Under a drone's frame, one of these at the front and one at the rear hold the landing gear. Each takes a leg from the left and one from the right. Measurements run sideways from the aircraft's centre.

- Legs: round tube, 31.75 mm outside, straight from 8 mm to 142 mm, then bent
- Frame: a flat plate above
- Four M6 bolts at ±26 and ±68 mm come down through plate, part and leg, with nuts below
- Landing: each foot pushes up with 850 N, 445 mm out and 136 mm to the side of the leg's axis
- Legs are replaced in the field after a hard landing
- Mud, water and spray chemicals
- 400 needed a year

Square tube gives a flat top for the plate, a flat bottom for the nuts and a straight bore for the legs, with nothing to machine but holes. I saw it from 6061-T6, 38.1 mm square with 3 mm walls. Its nominal bore of 32.1 mm leaves the legs 0.35 mm of play, enough for a new one to slide in by hand. Usual extrusion tolerances can use that up, and the common 1/8 inch wall would leave a bore of 31.75 mm and no play at all. So the order must state a bore of at least 32.0 mm, and a piece of leg tube must slide through each length before I saw it.

It is 280 mm long and ends at 140 mm, just before the legs' bend. That holds each leg over 132 mm.

Measured to the inner bolts, a landing gives at most 850 × 0.419 = 356 N m. With the bolt holes cut out, the section modulus is about 3,930 mm³, so the stress is 91 MPa. The sideways offset adds 116 N m of twist, which a closed square section takes easily. Four 6.6 mm holes go straight through both walls. Anodising guards the surface.

The part in OpenSCAD (millimetres):

```openscad
// Leg socket.

$fn = 96;
eps = 0.01;

clear_m6 = 6.6;

leg_bolt_x = [26, 68];
side = 38.1;
wall = 3;
length = 280;

module tube() {
    rotate([90, 0, 90])
        linear_extrude(length, center = true)
            difference() {
                square(side, center = true);
                square(side - 2 * wall, center = true);
            }
}

difference() {
    tube();
    for (x = leg_bolt_x, s = [1, -1])
        translate([s * x, 0, 0])
            cylinder(d = clear_m6, h = side + 2 * eps, center = true);
}
```
